Please design the front half of the robot's pelvis shell, which hides the gearbox and steadies the legs. Heights are from the floor, x from the centre plane, y forward from the joint with the back half.

- Gear case: x ±14.8, 23.2 forward, from z 61.5 to top corners at z 92. It carries the shell.
- Torso: its floor turns at z 94.5 on a ring 25 across. A 3 mm peg passes up at x 28.4 on the left, moving ±5 in y; gate scars pass at the same place on the right.
- Legs: each a T, its web x 24 to 27.8 and 19 wide in y, its rib 4.4 wide out to x 32.3, moving ±5. Above z 75 a bar reaches 25.4 forward.
- Between case and leg, on each side: a crank that sweeps 7 round y 0, z 75.2, and above it a box of the case, y ±14.5, z 80.5 to 91.3.
- Back half: four 2.3 tapping screws come through it into this half, at x ±34.6, z 86 and x ±19, z 65. The legs' ribs are relieved to 4.2 from the axes of the upper two. Its lip, 0.6 high, enters a rebate in this half.

A boot pulled outward leans its leg on the opening's outer edge with 180 N near z 66. No gap may reach 5 mm. 200,000 a year.

The leg openings decide this shell. With 0.3 of play they are 4.4 wide for the web and 4.8 for the rib, both under 5. At the ends of the stroke they join past the web, which makes about 4.9.

An edge of 1.3 wall cannot take 180 N alone. Behind each opening stands a wall 1.1 thick with a shelf at its top, and three ties, 3 mm apart in height, run round the opening's end to the side of the gear case. The push goes through the shell to the ties on the other side, which lean on the case. The edge itself may still yield a little, which needs a test.

The roof stops at z 94.2, 0.3 under the turning torso. Ribs on the case's top corners and one under it hold that height. The peg's slot is repeated on the right for the gate scars.

It is ABS, injection moulded; ribs and screw posts run front to back, so the mould opens straight.

The model, in CadQuery:

```python
"""Pelvis front. The robot faces -Y, so what lies forward has a negative y here; +X is its left."""

import math
import cadquery as cq

FRONT, BACK = -1, 1  # every shell is drawn along its own Y, from the parting plane y = 0
S = "smooth"  # marks an outline point that a curve runs through; a number in its place is a corner radius
WALL = 1.3
DRAFT = 1.0
FAR = 60
PILOT_D = 1.9
PILOT_DEEP = 17
POST_D = 4.6
SPIGOT = 1.2
LIP, LIP_PLAY = 0.6, 0.08  # at each seam the inner half of one wall stands in a rebate of the other
BOWL_ROWS = [(55, 12, 12, 11, 2.5), (58.5, 21.5, 18.5, 17, 2.5), (61.5, 28, 22.5, 21, 2.5), (67, 33.5, 26.5, 25, 2.6), (76, 37, 29, 28.5, 2.7), (85, 39, 30, 29.8, 2.8), (90, 39, 29, 28.8, 2.8)]
BELT_ROWS = [(52, 26, 23, 18, 2.6), (56, 30, 26.5, 22, 2.6), (63, 35, 31, 26.5, 2.6), (70, 38, 32.5, 29.5, 2.6), (80, 40.5, 33, 31.6, 2.7), (86, 41.6, 33, 32, 2.8), (90, 41.6, 32, 31, 2.8),
             (94, 38.5, 28, 27, 2.8), (97, 35, 24, 23, 2.8)]
WAIST_Z = 94.2
THRUST_D = 25
PELVIS_FLOOR = 58
APRON = [(0, 100), (46, 100), (46, 84), (38, 82.8), (27, 76.5, S), (18, 67, S), (12.5, 58.5), (10, 55.5), (0, 55.5)]
PELVIS_SCREWS = [(s * x, z, y) for s in (1, -1) for x, z, y in ((34.6, 86, SPIGOT), (19, 65, SPIGOT))]
PELVIS_SEAM = [(34.5, 45, 70, 81), (38.6, 45, 85.5, 91), (1.5, 9, 50, 60)]
SEAT_X = (13, 14.2)  # the ribs by which the pelvis rests on the gear case
HIP_WALL, HIP_TIES, HIP_RIB_T = (28.3, 80.5), (65.5, 68.5, 71.5), 1.1  # the wall that backs each leg slot (face, top), and the heights of the ties that the leg leans on
HIP_SLOT_R = 1  # the corners at the ends of each leg slot
THROW = 5
CASE = [(-23.2, 92, 4), (-23.2, 61.5, 11.8), (22.2, 61.5, 12), (22.2, 92, 4)]
CASE_X = 14.8
SLIDER_X = (24, 27.8)
STEM_RIB = 32.3
RIB_T = 4.4
SHUTTER = 9.5
HAUNCH_Z = 75
PEG_X, PEG_D = 28.4, 3


def both(half):
    """A symmetric outline from its half, which starts and ends on x = 0."""
    whole = half + [(-p[0], *p[1:]) for p in half[-2:0:-1]]
    whole = [p for p in whole if p[0] or len(p) > 2]
    k = next(i for i, p in enumerate(whole) if S not in p)
    return whole[k:] + whole[:k]


def rect(x0, x1, z0, z1):
    return [(x0, z0), (x1, z0), (x1, z1), (x0, z1)]


def outline(points, grow=0.0, y=0.0):
    """The closed wire through (x, z) points in the plane at y, grown outward."""
    n = len(points)
    at = [cq.Vector(p[0], y, p[1]) for p in points]
    turn = math.copysign(1, sum(at[i - 1].x * at[i].z - at[i].x * at[i - 1].z for i in range(n)))
    ways = [(at[(i + 1) % n] - at[i]).normalized() for i in range(n)]
    outs = [cq.Vector(w.z, 0, -w.x) * turn for w in ways]
    at = [p + (outs[i - 1] + outs[i]) * (grow / (1 + outs[i - 1].dot(outs[i]))) for i, p in enumerate(at)]
    edges, run = [], []
    for i in [*range(n), 0]:
        run = run + [at[i]]
        if S in points[i]:
            continue
        if len(run) > 1:
            edges.append(cq.Edge.makeSpline(run) if len(run) > 2 else cq.Edge.makeLine(*run))
        run = [at[i]]
    return cq.Wire.assembleEdges(edges)


def prism(points, y0, y1, grow=0.0, draft=0.0):
    """An outline drawn from y0 to y1; with draft it narrows on the way."""
    if not draft:
        return cq.Solid.extrudeLinear(outline(points, grow, y0), [], cq.Vector(0, y1 - y0, 0))
    ends = [outline(points, grow, y0), outline(points, grow - abs(y1 - y0) * math.tan(math.radians(draft)), y1)]
    walls = cq.Solid.makeLoft(ends, True).Faces()
    flat = [cq.Face.makeFromWires(f.outerWire()) if all(e.Length() - (e.endPoint() - e.startPoint()).Length < 1e-7 for e in f.Edges()) else f for f in walls]
    return cq.Solid.makeSolid(cq.Shell.makeShell(flat))


def rod(x, z, y0, y1, d, draft):
    """A round pin along Y, d across at y0; with draft it narrows on the way."""
    at, length = cq.Plane(origin=(x, y0, z), xDir=(0.6, 0, 0.8), normal=(0, y1 - y0, 0)), abs(y1 - y0)
    return cq.Solid.makeCone(d / 2, d / 2 - length * math.tan(math.radians(draft)), length).moved(cq.Location(at))


def block(x0, x1, y0, y1, z0, z1):
    return cq.Solid.makeBox(abs(x1 - x0), abs(y1 - y0), abs(z1 - z0), cq.Vector(min(x0, x1), min(y0, y1), min(z0, z1)))


def between(z0, z1, side):
    """The room on that side between two heights, with draft."""
    return prism(rect(-200, 200, z0, z1), 0, side * FAR, draft=DRAFT)


def section(z, x0, x1, depth, n, slope, side):
    """Half a superellipse at height z, leaning in from the parting by slope; it starts a little past the parting."""
    past, x, half = 0.4, (x0 + x1) / 2, (x1 - x0) / 2
    lean, turns = min(slope * depth, 0.5 * half), [k * math.pi / 400 for k in range(401)]
    rise = [math.sin(t) ** (2 / n) if 0 < k < 400 else 0 for k, t in enumerate(turns)]
    fine = [cq.Vector(x + (half - lean * r) * math.copysign(abs(math.cos(t)) ** (2 / n), math.cos(t)), side * ((depth + past) * r - past), z) for t, r in zip(turns, rise)]
    run = [0.0]
    for a, b in zip(fine, fine[1:]):
        run.append(run[-1] + (b - a).Length)
    points = [fine[0]]
    for k in range(1, 16):
        s = run[-1] * k / 16
        i = next(i for i in range(400) if run[i + 1] > s)
        points.append(fine[i] + (fine[i + 1] - fine[i]) * ((s - run[i]) / (run[i + 1] - run[i])))
    points.append(fine[-1])
    ways = [cq.Vector(-lean, way * side * depth, 0).normalized() * (run[-1] / 16) for way in (1, -1)]
    curve = cq.Edge.makeSpline(points, tangents=ways, parameters=[float(k) for k in range(17)], scale=False)
    return cq.Wire.assembleEdges([curve, cq.Edge.makeLine(fine[-1], fine[0])])


def even(rows, grow, count=22):
    """Rows at even steps on curves that never overshoot the given ones, moved outward by grow."""
    steps = [math.hypot(b[0] - a[0], max(abs(v - u) for u, v in zip(a[1:4], b[1:4]))) for a, b in zip(rows, rows[1:])]
    rates = [[(v - u) / h for u, v in zip(a, b)] for a, b, h in zip(rows, rows[1:], steps)]
    slopes = [rates[0], *([2 * p * q / (p + q) if p * q > 0 else 0 for p, q in zip(a, b)] for a, b in zip(rates, rates[1:])), rates[-1]]
    fine = []
    for i in range(count):
        s, k = i * sum(steps) / (count - 1), 0
        while k < len(steps) - 1 and s > steps[k]:
            s, k = s - steps[k], k + 1
        t, h = s / steps[k], steps[k]
        fine.append([(1 + 2 * t) * (1 - t) ** 2 * a + t * (1 - t) ** 2 * h * p + t * t * (3 - 2 * t) * b + t * t * (t - 1) * h * q for a, b, p, q in zip(rows[k], rows[k + 1], slopes[k], slopes[k + 1])])
    out = []
    for i, row in enumerate(fine):
        a, b = fine[max(i - 1, 0)], fine[min(i + 1, count - 1)]
        flare = [way * (b[j] - a[j]) / (b[0] - a[0]) for j, way in ((1, -1), (2, 1), (3, 1))]
        mean = sum(flare) / 3
        lift = -mean / math.hypot(1, mean)
        wider = [grow * (math.hypot(1, f) + f * lift) for f in flare]
        out.append((row[0] + grow * lift, row[1] - wider[0], row[2] + wider[1], row[3] + wider[2], row[4], min(math.hypot(1, max(map(abs, flare[:2]))), 4)))
    return out


def skin(rows, side, grow=0.0, floor=-50, roof=300, draft=1.5):
    """The solid half on that side of a body lofted along Z through rows (z, x0, x1, depth, n), between a drafted floor and roof."""
    loft = cq.Solid.makeLoft([section(*r[:5], math.tan(math.radians(draft)) * r[5], side) for r in even(rows, grow)])
    return loft.intersect(between(floor, roof, side)).clean()


def centred(rows, side):
    return [(z, -w, w, (front if side == FRONT else back), n) for z, w, front, back, n in rows]


def mirrored(*shapes):
    return [*shapes, *(shape.mirror("YZ") for shape in shapes)]


def pilot(x, z, y0, y1):
    return rod(x, z, y0, y1, PILOT_D, 0.5)


def posts(sites, side):
    """Posts with their pilot holes, from each joint to the wall on that side."""
    return [rod(x, z, y, y + side * FAR, POST_D, -0.5).cut(pilot(x, z, y - side, y + side * PILOT_DEEP)) for x, z, y in sites]


def seam(body, runs, outer, inner, y0, y1, more=0.0):
    """What lies between two depths under the rim of a body, within the runs (x0, x1, z0, z1), drawn from y0 to y1."""
    ring, core = ([f for f in body(BACK, -depth).Faces() if abs(f.Center().y) < 1e-4] for depth in (outer, inner))
    windows = [cq.Face.makeFromWires(outline(rect(*run), more)) for run in runs]
    faces = cq.Compound.makeCompound(ring).cut(*core).intersect(*windows).clean()
    return [cq.Solid.extrudeLinear(face.translate(cq.Vector(0, y0, 0)), cq.Vector(0, y1 - y0, 0)) for face in faces.Faces()]


def either(*runs):
    return [*runs, *((-x1, -x0, z0, z1) for x0, x1, z0, z1 in runs)]


def rib(points, side, start=-1.0):
    """A rib that grows thicker toward the wall."""
    return prism(points, side * start, side * FAR, draft=-0.5)


def notch(points, side, depth):
    """A notch from the parting, with draft."""
    return prism(points, -side, side * depth, draft=0.5)


def pelvis_body(side, grow=0.0):
    belt = skin(centred(BELT_ROWS, side), side, grow, roof=WAIST_Z + grow).intersect(prism(both(APRON), -side, side * 40, grow, DRAFT)).clean()
    return belt.fuse(skin(centred(BOWL_ROWS, side), side, grow, floor=PELVIS_FLOOR - grow, roof=87)).clean()


HIP_SLOT_END = THROW + 0.4 + SHUTTER + HIP_SLOT_R / 2


def pelvis_holes(side):
    """The hole for the thrust ring, the slot for the waist peg and its twin, in which the torso's gate scars pass, and a slot for each leg's web and rib."""
    reach, play = THROW + 0.4, 0.3
    peg = notch(rect(PEG_X - 2.1, PEG_X + 2.1, WAIST_Z - 2.6, WAIST_Z + 3), side, reach + PEG_D / 2)
    web = notch(rect(SLIDER_X[0] - play, SLIDER_X[1] + play, 50, HAUNCH_Z), side, HIP_SLOT_END)
    end = [e for e in web.Edges() if side * e.Center().y > HIP_SLOT_END - 0.01]
    corners = sorted(end, key=lambda e: e.Length())[-2:]
    leg = web.fillet(HIP_SLOT_R, corners).fuse(notch(rect(SLIDER_X[1], STEM_RIB + play, 51, 73), side, reach + RIB_T / 2)).clean()
    return [cq.Solid.makeCylinder(THRUST_D / 2 + 0.2, 6, cq.Vector(0, 0, WAIST_Z - 3)), *mirrored(peg, leg)]


def cradle(side):
    """Ribs that hold the gearbox: one under and round it, one along each side, and two that stand on its top corners."""
    (y0, z), y1 = CASE[1][:2], CASE[2][0]
    # the gear case is drawn from the side: its X is the robot's Y, its -Y the robot's left
    case = prism([(y0, 99), (y0, z + 0.15), (0, z - 0.1), (y1, z + 0.15), (y1, 99)], -5, 5, 0.1).rotate(cq.Vector(0, 0, 0), cq.Vector(0, 0, 1), 90)
    keel = rib(rect(-0.6, 0.6, 50, WAIST_Z), side).cut(case)
    cheek = prism(rect(CASE_X + 0.25, CASE_X + 1.35, 76, 88), side * 17, side * 40, draft=-0.5)
    return [keel, *mirrored(cheek, rib(rect(*SEAT_X, CASE[0][1] - 0.05, WAIST_Z), side))]


def hip_braces(side):
    """They take a sideways pull on a boot: a wall with a shelf behind each leg slot, and ties that go round the slot's end to the gear case."""
    (x, top), t, start = HIP_WALL, HIP_RIB_T, THROW + 0.4 + RIB_T / 2
    wall = [(x, PELVIS_FLOOR), (x + t, PELVIS_FLOOR), (x + t, top - t), (FAR, top - t), (FAR, top), (x, top)]
    crank_room = block(0, sum(SLIDER_X) / 2, 0, side * HIP_SLOT_END, PELVIS_FLOOR, top)
    ties = [rib(rect(CASE_X + 0.25, FAR, z, z + t), side, start).cut(crank_room) for z in HIP_TIES]
    return [mirrored(rib(wall, side, start)), mirrored(*ties)]


screw_posts = posts(PELVIS_SCREWS, FRONT)

# the room inside the shell, less the fittings that are left standing in it
room = pelvis_body(FRONT, -WALL)
for group in [*hip_braces(FRONT), cradle(FRONT) + screw_posts]:
    room = room.cut(*group).clean()
part = pelvis_body(FRONT).cut(*room.Solids())

# the posts stand out past the parting
beyond = block(-200, 200, 0, FAR, -100, 300)
part = part.fuse(*(post.intersect(beyond) for post in screw_posts))

part = part.cut(*pelvis_holes(FRONT))

# the rebate for the lip of the back half
part = part.cut(*seam(pelvis_body, either(*PELVIS_SEAM), (WALL - LIP_PLAY) / 2, WALL + 0.3, 0.2, -LIP - 0.1, 0.2))

result = cq.Workplane(obj=part.clean())
```
